An open-bottomed sheet-steel box, 436 mm wide, needs its two sides joined across the mouth by a part that also stops its drawer at both ends of travel. From the centre line (x), rack face (y, rearwards) and lowest permitted plane (z), in mm, the sides end in flat runners from x 198 to 215.6 with undersides at z 1.5, starting at y 9; the shut drawer's front flange arrives at y 9, with a tongue 10 wide rising through y 11.8 to 13 at the centre, while two drawer stops at x ±188, z 0 to 1.5, have their faces at y 214 when shut and must be caught after 170 to 190 of outward travel. It carries up to 1,060 N as the sides are forced apart and a 90 N tug at the stops, indoors, at 5,000 a year.

Only 1.5 mm of height is free under the runners, so the tie is a flat strip of 1.5 mm DC01 steel. It is laser-cut, spot-welded under both runners and powder-coated with the box. At 431.2 mm long it covers the full flat of each runner, 17.6 mm a side, for the welds.

Its front edge at y 9 stops the drawer inwards. A width of 25 mm puts the rear edge at y 34, where the drawer's stops arrive after 180 mm.

A notch 16 mm wide and 5 mm deep clears the tongue by 3 mm at each side and 1 mm behind. It leaves 20 mm of width, and 1,060 N over 20 x 1.5 mm is a mean of 35 MPa, far below the steel's yield.

The part in CadQuery (millimetres):

```python
"""Cross tie."""

import cadquery as cq

T = 1.2  # housing and front plate
BEND = 2 * T  # outside bend radius
CORNER_R = 2
WIDTH = 436
TIE_W, TIE_T = 25, 1.5  # cross tie under the mouth: it keeps the sides from splaying, and stops the drawer both ways
FLANGE = 9
TIE_NOTCH = (16, 5)  # room for the tongue

notch = (
    cq.Workplane("XY", origin=(0, FLANGE, 0))
    .rect(TIE_NOTCH[0], 2 * TIE_NOTCH[1])
    .extrude(TIE_T)
    .edges("|Z")
    .fillet(CORNER_R)
)

tie = (
    cq.Workplane("XY", origin=(0, FLANGE, 0))
    .box(WIDTH - 2 * BEND, TIE_W, TIE_T, centered=(True, False, False))
    .cut(notch)
)

result = tie
```
